Release agent leaves a thin jet, and this nozzle must wrap it in air at 6 bar so that it breaks into spray outside, where it cannot clog the air's way. It screws into an M10 x 1.5 thread 10.8 mm deep, behind which the air comes in, and seats on the block's face; from that face, the jet on its axis is 6 mm thick with two flats 4.5 mm apart up to z 7, then narrows to 2 mm by z 9 and ends at z 18. The block's two M3 screws have 0.4 mm of play in their holes and are tightened once the nozzle is in, so that the block finds its place on the jet. Fitters change nozzles with a spanner in the cell, and 1,200 are needed a year.

An even spray needs the jet exactly in the middle of the air gap. So the nozzle centres itself on the jet: its 6 mm bore is held to H7 and slides over the jet's round part, while the air passes along the flats.

The bore ends at z 10 and steps down to a 2.5 mm orifice, level with the jet's tip. Round the 2 mm jet this leaves a 0.25 mm gap of 0.785 x (2.5² - 2²) = 1.8 mm². The flats give about 4 mm², so the tip sets the flow.

I turn it from 14 mm hexagon bar in free-cutting brass C360. The spanner faces are then already there, and the wet agent does not rust it. The nose tapers to 4.4 mm.

The thread undercut leaves a wall of only 1 mm. Pressure loads it with about 2 MPa, but it is the place to mind when tightening. Its section is 0.785 x (8² - 6²) = 22 mm². A firm pull of 20 N m on the spanner would draw on it with about 20 / (0.2 x 0.01) = 10,000 N, or 450 MPa, and tear the brass. So fitters tighten the nozzle to 4 N m with a torque wrench, which gives about 90 MPa.

The model, in CadQuery:

```python
"""Nozzle."""

import math

import cadquery as cq


def turned(profile):
    """Revolves a profile of (radius, height) about the Z axis."""
    return cq.Workplane("XZ").polyline(profile).close().revolve(360, (0, 0, 0), (0, 1, 0))


NOZZLE_HEX, NOZZLE_HEX_HIGH, NOZZLE_STEM, NOZZLE_TIP, NOZZLE_BORE, NOZZLE_BORE_END, ORIFICE = 14, 6, 9, 18, 6, 10, 2.5
NOZZLE_NOSE = [(5.5, NOZZLE_HEX_HIGH), (5.5, 10), (3, 14), (2.2, NOZZLE_TIP)]
NOZZLE_SHANK = [(4.1, -NOZZLE_STEM), (5, -NOZZLE_STEM + 0.9), (5, -3), (4, -3), (4, 0)]


def make_nozzle():
    body = turned([(0, -NOZZLE_STEM), *NOZZLE_SHANK, *NOZZLE_NOSE, (0, NOZZLE_TIP)])
    bore = turned([
        (0, -NOZZLE_STEM),
        (NOZZLE_BORE / 2, -NOZZLE_STEM),
        (NOZZLE_BORE / 2, NOZZLE_BORE_END),
        (ORIFICE / 2, NOZZLE_BORE_END + 0.6),
        (ORIFICE / 2, NOZZLE_TIP),
        (0, NOZZLE_TIP),
    ])
    return (
        cq.Workplane("XY")
        .polygon(6, NOZZLE_HEX / math.cos(math.pi / 6))
        .extrude(NOZZLE_HEX_HIGH)
        .union(body)
        .cut(bore)
    )


result = make_nozzle()
```
